This base carries a welding robot on the floor and houses its cable entry. Datum: floor and turning axis, x forward, mm.

- Floor: eight M16 anchors at (±168, ±124) and (±124, ±168); ø8 dowels at (±143, ±143).
- Reducer, face at z 200: ø156 spigot, nine M10 threads on ø126 from 0°, ø10 pin at radius 63, 20°. Old grease leaves it at (0, 69).
- Below that face hang a ø66 × 3 collar and the ø54 × 5 collar of a lightly pressed acetal bush, which must not drop. Cables fill ø40.
- The turret's skirt turns above z 206. Its zero mark, a 4 mm slot, faces forward at y 0; the base needs a slot in line with it.
- Crash stop: foot 34 × 60 × 12, centred at x −115, top at z 204, M10 threads at (−114, ±20); 70 kN sideways.
- Connector plate: 198 × 156, at x −287, centred at z 105; M4 screws at y 0, ±91, z 35 and 175.
- ø316 floor cover, 96 × 72 rating plate, M6 earth.

Tilting moment peaks near 2 kN m. 400 a year.

The base needs a stiff shell with a closed deck, a side box and many bosses. Sand-cast iron gives these in one piece, and 400 a year repays a pattern but hardly a welding jig and stress relief.

A cone with walls of about 10 mm leads the load from the deck to the foot. Only the four corners touch the floor; the rest is relieved by 4 mm, so it can't rock on its middle. The tilting moment pulls the two outermost anchors with 2000 / 0.336 / 2 = 3 kN each.

The reducer's screws enter from below through 14 mm of deck. Under the stop the metal is 28 mm thick, and the flat end of its pocket bears 70 000 / (18 × 12) = 324 MPa, which is below iron's crushing strength.

The deck's cored hole is ø50, so its rim lies 0.5 mm under the ø54 collar and traps the bush. A drilled way takes the grease to a plug on the left. One core forms cone and box, open below and behind; the main machined faces carry 3 mm of stock.

The zero mark's pad stands 4 mm out from the neck. If it ended at z 188, it would lock the pattern in the sand, so it runs down, with 1° of draft, to about z 124, where the cone comes out to meet it.

CAD program (CadQuery, mm):

```python
"""Pedestal."""

import math
import cadquery as cq

DRAFT = 1  # degrees, on all that is drawn from sand or a mould
STOCK = 3  # on cast faces that are machined
LEAD_IN = 0.5  # chamfer of seats and spigots
O_RING, O_RING_GROOVE, GREASE_WAY = 2, (2.8, 1.6), 6  # cord; width and depth of its groove; a drilled way
KEY_PLAY = 0.05  # on each side of a stop that is let into its casting
COVER_THREAD = 9
PITCH = {4: 0.7, 6: 1, 8: 1.25}
CLEAR = {10: 11}
DRILL_POINT = 140
AFT, LEFT, RIGHT, UP, DOWN = (-1, 0, 0), (0, 1, 0), (0, -1, 0), (0, 0, 1), (0, 0, -1)
SIDE = "XZ"  # sketches in x and z; its normal points to the robot's right
FRONT = "YZ"  # sketches in y and z; its normal points forward


def polar(r, degrees, centre=(0, 0)):
    return centre[0] + r * math.cos(math.radians(degrees)), centre[1] + r * math.sin(math.radians(degrees))


def rounded(*corners):
    """The outline of a polygon whose corners (u, v, r) are rounded."""
    circles = []
    for before, (u, v, r), after in zip(corners[-1:] + corners[:-1], corners, corners[1:] + corners[:1]):
        come, go = math.atan2(v - before[1], u - before[0]), math.atan2(after[1] - v, after[0] - u)
        turn = (go - come + math.pi) % math.tau - math.pi
        r = math.copysign(r, turn)
        circles.append((*polar(r / math.cos(turn / 2), math.degrees(come + turn / 2) + 90, (u, v)), r))
    return circles


def oblong(u0, u1, v0, v1, r):
    return [(u0 + r, v0 + r, r), (u1 - r, v0 + r, r), (u1 - r, v1 - r, r), (u0 + r, v1 - r, r)]


def fourfold(*corners):
    """A quarter's corners, repeated round the origin."""
    return [(*polar(math.hypot(u, v), math.degrees(math.atan2(v, u)) + 90 * k), r) for k in range(4) for u, v, r in corners]


def arcs(outline, inset=0.0):
    """Each corner as (centre, radius, angle of the normal at its start, angle turned), with the outline moved in by inset."""
    normals = [math.degrees(math.atan2(b[1] - a[1], b[0] - a[0]) - math.acos((a[2] - b[2]) / math.dist(a[:2], b[:2])))
               for a, b in zip(outline, outline[1:] + outline[:1])]
    found = []
    for (u, v, r), start, end in zip(outline, normals[-1:] + normals[:-1], normals):
        turn = (end - start) % 360 if r > 0 else -((start - end) % 360)
        kept = max(r - inset, 1) if r > 0 else min(r - inset, -1)
        centre = polar((r - inset - kept) / math.cos(math.radians(turn / 2)), start + turn / 2, (u, v))
        found.append((centre, kept, start, turn))
    return found


def section(outline, plane, level, inset=0.0):
    """The outline as a closed wire at this level above a plane."""
    sketch = cq.Workplane(plane).workplane(offset=level)
    for i, (centre, r, start, turn) in enumerate(arcs(outline, inset)):
        first, middle, last = (polar(r, start + turn * k / 2, centre) for k in range(3))
        sketch = sketch.lineTo(*first) if i else sketch.moveTo(*first)
        sketch = sketch.threePointArc(middle, last)
    return sketch.close()


def prism(outline, plane, start, end, inset=0.0):
    return section(outline, plane, start, inset).extrude(end - start)


def drafted(outline, start, end, true_at=None, inset=0.0):
    """A prism from start to end along z that narrows away from the parting at the top of the foot plate. The outline holds at true_at."""
    slope = math.tan(math.radians(DRAFT))
    inset -= 0 if true_at is None else slope * abs(true_at - FOOT_TOP)
    wires = [section(outline, "XY", h, inset + slope * abs(h - FOOT_TOP)).val() for h in (start, end)]
    return cq.Workplane(obj=cq.Solid.makeLoft(wires, True))


def spun(profile):
    """A body of revolution round z from its half section: points (radius, height)."""
    return cq.Workplane("XZ").polyline(profile).close().revolve(360, (0, 0), (0, 1))


def holes(spots, out, profile):
    """The same spun cutter at each spot, with its axis pointing out of the metal."""
    cutter = spun(profile).val()
    return cq.Workplane().newObject([cutter.moved(cq.Plane(spot, normal=out).location) for spot in spots])


def drill_tip(r):
    return r / math.tan(math.radians(DRILL_POINT / 2))


def drilled(spots, out, d, depth):
    r = d / 2
    return holes(spots, out, [(0, 1), (r, 1), (r, -depth), (0, -depth - drill_tip(r))])


def finished(spots, out, d, depth, core, drill_depth):
    """A hole that is drilled to the core radius and then tapped or reamed less deep."""
    r = d / 2
    return holes(spots, out, [(0, 1), (r, 1), (r, -depth), (core, -depth), (core, -drill_depth), (0, -drill_depth - drill_tip(core))])


def tapped(spots, out, size, depth):
    return finished(spots, out, size, depth, (size - PITCH[size]) / 2, depth + 2 * PITCH[size] + 0.5)


def reamed(spots, out, d, depth):
    return finished(spots, out, d, depth, d / 2 - 0.1, depth + 1.5)


def sunk(spots, out, d, depth):
    """Counterbores, spot faces and plain round pockets."""
    return holes(spots, out, [(0, STOCK + 1), (d / 2, STOCK + 1), (d / 2, -depth), (0, -depth)])


def seat(spot, out, d, depth):
    """An H7 bore with a lead-in."""
    r = d / 2
    return holes([spot], out, [(0, LEAD_IN), (r + 2 * LEAD_IN, LEAD_IN), (r, -LEAD_IN), (r, -depth), (0, -depth)])


def at_height(z, points):
    return [(p[0], p[1], z) for p in points]


J1_REDUCER_OUTPUT = 156
DIAMOND_PIN = (10, 20)
FOOT_TOP, FOOT_RELIEF, FOOT_HALF, FOOT_CORNER, FOOT_TOE, FOOT_WAIST = 23, 4, 194, (184, 132), 102, 138
ANCHOR, ANCHOR_HOLE, FOOT_DOWEL = (168, 124), 18, 143  # two M16 anchors and a dowel at each corner
CONE_R, NECK_R, NECK_Z, PEDESTAL_TOP = 160, 138, 151, 204
PEDESTAL_WALL, DECK = 10, 20
BOX_BACK, BOX_HALF, BOX_TOP, BOX_WALL = -287, 104, 187, 8
BOX_MOUTH = oblong(-84, 84, 42, 168, 12)
J1_FACE = 200  # the reducer's carrier stands here
TUBE_COLLAR, BUSH_COLLAR = (66, 3), (54, 5)
DECK_HOLE, BUSH_END_PLAY = 50, 0.5  # the cored way for the harness; its rim lies under the lower bush and keeps it in the tube
J1_STOP_FOOT, J1_STOP_FLOOR, J1_STOP_SEAT, J1_STOP_SCREWS = oblong(-132, -98, -30, 30, 8), 192, 164, [(-114, -20), (-114, 20)]
RATING_PLATE_AT, RATING_PLATE_SIZE, RATING_PLATE_SCREWS = (-213, 106), (96, 72), (84, 60)
RATING_PLATE_Y = -101.5
FLOOR_SEAT, FLOOR_SEAT_R, EARTH_BOSS_AT = 10, 159, (-86, 0, 181)
FLOOR_SCREWS = [polar(FLOOR_SEAT_R - 6.5, 22.5 + 45 * k) for k in range(8)]
FOOT = rounded(*fourfold((FOOT_WAIST, 0, 196), (FOOT_HALF, FOOT_TOE, 6), (*FOOT_CORNER, 3), (*FOOT_CORNER[::-1], 3), (FOOT_TOE, FOOT_HALF, 6)))
CONNECTOR_PLATE_SCREWS = [(y, z) for y in (-91, 0, 91) for z in (35, 175)]
J1_CARRIER_BOLTS = [polar(63, 40 * k) for k in range(9)]
J1_DOWEL_AT = (*polar(63, 20), J1_FACE)
J1_DRAIN_AT, J1_DRAIN_PLUG_AT, DRAIN_O_RING = (0, 69, J1_FACE), (0, NECK_R - 1.5, 193), 8


def pedestal_outside():
    """As the pattern forms it; the flask parts at the top of the foot plate."""
    top = PEDESTAL_TOP + STOCK
    box = drafted(oblong(BOX_BACK - STOCK - 2.5, -60, -BOX_HALF - 1, BOX_HALF + 1, 5), FOOT_TOP, BOX_TOP)
    box = box.faces(">Z").edges().fillet(1.9)
    outside = (
        cq.Workplane(SIDE)
        .moveTo(0, FOOT_TOP)
        .lineTo(0, top)
        .lineTo(NECK_R - 0.5, top)
        .lineTo(NECK_R + 0.5, NECK_Z)
        .lineTo(CONE_R - 1, FOOT_TOP + 5)
        .radiusArc((CONE_R + 4, FOOT_TOP), -6)
        .close()
        .revolve(360, (0, 0), (0, 1))
        .union(box)
        .union(drafted(FOOT, FOOT_RELIEF, FOOT_TOP))
    )
    toe = drafted(rounded((FOOT_TOE + 3, FOOT_TOE + 36, 3), (FOOT_TOE + 36, FOOT_TOE + 3, 3), (FOOT_HALF - 1, FOOT_TOE + 3, 3), (*FOOT_CORNER, 3),
                          (*FOOT_CORNER[::-1], 3), (FOOT_TOE + 3, FOOT_HALF - 1, 3)), -STOCK, FOOT_RELIEF + 1, inset=0.5)
    for k in range(4):
        outside = outside.union(toe.rotate((0, 0, 0), (0, 0, 1), 90 * k))
    # zero pad; it runs down into the cone, so that the pattern draws
    return outside.union(drafted(oblong(NECK_R - 8, NECK_R + 4, -8, 8, 2), NECK_Z - 36, top, true_at=top - 30))


def pedestal_room():
    """The core: the inside of the cone and of the box, open below and behind."""
    ceiling, hole_r, flare = PEDESTAL_TOP - DECK, DECK_HOLE / 2, 5
    room = spun([(0, -35), (CONE_R - 15, -35), (CONE_R - 13, FOOT_TOP), (CONE_R - 13, FOOT_TOP + 14), (NECK_R - PEDESTAL_WALL, NECK_Z), (NECK_R - PEDESTAL_WALL, ceiling - 22),
                 (NECK_R - PEDESTAL_WALL - 22, ceiling), (hole_r + flare, ceiling), (hole_r, ceiling + flare), (hole_r, PEDESTAL_TOP + STOCK),
                 (hole_r - 1, PEDESTAL_TOP + 35), (0, PEDESTAL_TOP + 35)])
    box = prism(oblong(-BOX_HALF, BOX_HALF, FOOT_TOP, BOX_TOP, 16), FRONT, BOX_BACK + 16, -80, BOX_WALL + 1).cut(
        spun([(0, 0), (CONE_R + 4, 0), (NECK_R, NECK_Z), (NECK_R, PEDESTAL_TOP), (0, PEDESTAL_TOP)]))
    x, y, z = EARTH_BOSS_AT
    return (
        room.union(box)
        .union(prism(oblong(-54, 54, 48, 145, 18), FRONT, -190, -90))  # cable window
        .union(prism(BOX_MOUTH, FRONT, BOX_BACK - 20, BOX_BACK + 20))
        .cut(cq.Workplane("XY", origin=(x, y, z - 2)).circle(9).extrude(10))
        .cut(prism(oblong(-NECK_R, -101, -34, 34, 8), "XY", J1_STOP_SEAT - 2, ceiling + 1))  # metal under the stop
    )


pedestal = pedestal_outside().cut(pedestal_room())

# under
pedestal = (
    pedestal
    # feet
    .cut(prism(oblong(-FOOT_HALF - 2, FOOT_HALF + 2, -FOOT_HALF - 2, FOOT_HALF + 2, 20), "XY", 0, -STOCK - 4))
    # dowel holes
    .cut(reamed(at_height(0, fourfold((FOOT_DOWEL, FOOT_DOWEL, 0))), DOWN, 8, FOOT_TOP + 1))
    # floor plate seat and threads
    .cut(sunk([(0, 0, FOOT_RELIEF)], DOWN, 2 * FLOOR_SEAT_R, FLOOR_SEAT - FOOT_RELIEF))
    .cut(tapped(at_height(FLOOR_SEAT, FLOOR_SCREWS), DOWN, 4, COVER_THREAD))
    # bolt seats
    .cut(sunk(at_height(J1_FACE - DECK + 6, J1_CARRIER_BOLTS), DOWN, 18, 0))
    # stop screw seats
    .cut(sunk(at_height(J1_STOP_SEAT, J1_STOP_SCREWS), DOWN, 18, 0))
    # earth face and thread
    .cut(sunk([EARTH_BOSS_AT], DOWN, 22, 0))
    .cut(tapped([EARTH_BOSS_AT], DOWN, 6, 11))
)

# over
pedestal = (
    pedestal
    # deck
    .cut(cq.Workplane("XY", origin=(0, 0, PEDESTAL_TOP)).circle(NECK_R + 7).extrude(STOCK + 4))
    # carrier seat
    .cut(seat((0, 0, PEDESTAL_TOP), UP, J1_REDUCER_OUTPUT, PEDESTAL_TOP - J1_FACE))
    # collar recess
    .cut(sunk([(0, 0, J1_FACE)], UP, TUBE_COLLAR[0] + 1, TUBE_COLLAR[1] + 0.1))
    # bush recess
    .cut(sunk([(0, 0, J1_FACE - TUBE_COLLAR[1])], UP, BUSH_COLLAR[0] + 4, BUSH_COLLAR[1] + BUSH_END_PLAY))
    # carrier bolt holes
    .cut(drilled(at_height(J1_FACE, J1_CARRIER_BOLTS), UP, CLEAR[10], DECK))
    # diamond pin hole
    .cut(reamed([J1_DOWEL_AT], UP, DIAMOND_PIN[0], DIAMOND_PIN[1] / 2))
    # drain and its O-ring seat
    .cut(sunk([J1_DRAIN_AT], UP, DRAIN_O_RING + 2 * O_RING + 1, O_RING_GROOVE[1]))
    .cut(drilled([J1_DRAIN_AT], UP, GREASE_WAY, J1_FACE - J1_DRAIN_PLUG_AT[2]))
    # stop pocket and screw holes
    .cut(prism(J1_STOP_FOOT, "XY", J1_STOP_FLOOR, PEDESTAL_TOP + 1, -KEY_PLAY))
    .cut(drilled(at_height(J1_STOP_FLOOR, J1_STOP_SCREWS), UP, CLEAR[10], J1_STOP_FLOOR - J1_STOP_SEAT + 1))
    # anchor seats
    .cut(sunk(at_height(FOOT_TOP, fourfold((*ANCHOR, 0), (*ANCHOR[::-1], 0))), UP, ANCHOR_HOLE, FOOT_TOP + 1))
    # zero mark
    .cut(cq.Workplane("XY", origin=(NECK_R + 5.5, 0, PEDESTAL_TOP - 17)).slot2D(9, 4).extrude(18))
)

# back: plate face and threads
pedestal = (
    pedestal
    .cut(prism(oblong(-BOX_HALF - 3, BOX_HALF + 3, FOOT_TOP - 3, BOX_TOP + 3, 5), FRONT, BOX_BACK, BOX_BACK - STOCK - 4))
    .cut(tapped([(BOX_BACK, y, z) for y, z in CONNECTOR_PLATE_SCREWS], AFT, 4, COVER_THREAD))
)

# right: rating plate seat and threads
plate_x, plate_z = RATING_PLATE_AT
half_w, half_h = RATING_PLATE_SIZE[0] / 2 + 2, RATING_PLATE_SIZE[1] / 2 + 2
pedestal = (
    pedestal
    .cut(prism(oblong(plate_x - half_w, plate_x + half_w, plate_z - half_h, plate_z + half_h, 6), SIDE, -RATING_PLATE_Y, -RATING_PLATE_Y + 4))
    .cut(sunk([(plate_x + i * RATING_PLATE_SCREWS[0] / 2, RATING_PLATE_Y, plate_z + k * RATING_PLATE_SCREWS[1] / 2)
               for i in (-1, 1) for k in (-1, 1)], RIGHT, 3, 10))
)

# left: grease plug face, its thread and the grease way
pedestal = (
    pedestal
    .cut(sunk([J1_DRAIN_PLUG_AT], LEFT, 15, 0))
    .cut(tapped([J1_DRAIN_PLUG_AT], LEFT, 8, 10))
    .cut(drilled([J1_DRAIN_PLUG_AT], LEFT, GREASE_WAY, J1_DRAIN_PLUG_AT[1] - J1_DRAIN_AT[1] + 1))
)

result = pedestal
```
